- Meters oxygen, sometimes with ozone, by choking: 4000 sccm with 95 to 110 kPa absolute before it and vacuum behind.
- Sits in the outlet end of a 316L block. Datum: the floor of a socket 10 mm in diameter.
- Upstream of the datum is a reamed bore, 6.5 mm in diameter and 5.5 mm deep, fed by a 6 mm passage.
- Downstream, a welded fitting ends 1.6 mm from the datum. Its mouth is 9.2 mm wide and narrows to 4.6 mm.
- Must not shift or let gas pass round it. Up to 3 bar absolute pushes it downstream, about 10 N on the bore's area.
- Never removed after the fitting is welded on.
- 1,000 a year.

The throat comes first. At 103 kPa an ideal 0.75 mm throat passes about 4750 sccm; with a discharge coefficient near 0.84 that is 4000. It is only 1 mm long, so a small drill can make it true. A 90° cone 3 mm wide leads in, and a 3 mm drilled bore leads out.

I turn it from 316L, the block's own material, so the fit holds over temperature and ozone does no harm. The shank is 6.53 mm in a 6.5 mm bore, a 0.03 mm press that holds the 10 N and closes the leak path. At room temperature 316L would gall on 316L and score a leak path along the bore, so the nozzle goes in chilled in liquid nitrogen: that makes the shank about 0.02 mm smaller and leaves only 0.01 mm to press. It is 4.5 mm long, which leaves 1 mm free at the bottom of the bore, and has a 0.3 mm lead-in chamfer.

An 8.5 mm lip, 1 mm thick, stops on the socket floor and sets the depth. It stands 0.6 mm short of the fitting, so the weld cannot load it.

The model, in build123d:

```python
"""Nozzle. Chokes: 4000 sccm of oxygen at 103 kPa before it."""

from math import radians, tan
from build123d import *

EDGE, POINT = 0.3, 140  # edge break; point of the carbide drills
PRESS_D = 6.53
THROAT_D, THROAT_L, ENTRY_D, DIFFUSER_D, SHANK_L, LIP_H = 0.75, 1, 3, 3, 4.5, 1
SEAT_D = 8.5
STAND = (Align.CENTER, Align.CENTER, Align.MIN)
CUT = Mode.SUBTRACT


def boss(d, z0, z1, mode=Mode.ADD):
    with Locations((0, 0, z0)):
        Cylinder(d / 2, z1 - z0, align=STAND, mode=mode)


def bore(d, z0, z1):
    boss(d, z0, z1, CUT)


def cone(d0, d1, z0, z1, mode=Mode.ADD):
    with Locations((0, 0, z0)):
        Cone(d0 / 2, d1 / 2, z1 - z0, align=STAND, mode=mode)


def tip(d):
    return d / 2 / tan(radians(POINT / 2))


def drill(d, depth):
    bore(d, -depth, 0)
    cone(0, d, -depth - tip(d), -depth, CUT)


def rim(d, *heights):
    """The circular edges of that diameter at those heights."""
    return [e for e in edges().filter_by(GeomType.CIRCLE)
            if abs(e.radius - d / 2) < 0.001 and any(abs(e.arc_center.Z - z) < 0.001 for z in heights)]


throat_end = -SHANK_L + (ENTRY_D - THROAT_D) / 2 + THROAT_L
with BuildPart() as p:
    boss(PRESS_D, -SHANK_L, 0)
    boss(SEAT_D, 0, LIP_H)
    chamfer(rim(PRESS_D, -SHANK_L), EDGE)
    cone(ENTRY_D, 0, -SHANK_L, ENTRY_D / 2 - SHANK_L, CUT)
    bore(THROAT_D, -SHANK_L, 0)
    with Locations((0, 0, LIP_H)):
        drill(DIFFUSER_D, LIP_H - throat_end - tip(DIFFUSER_D - THROAT_D))

result = p.part
```
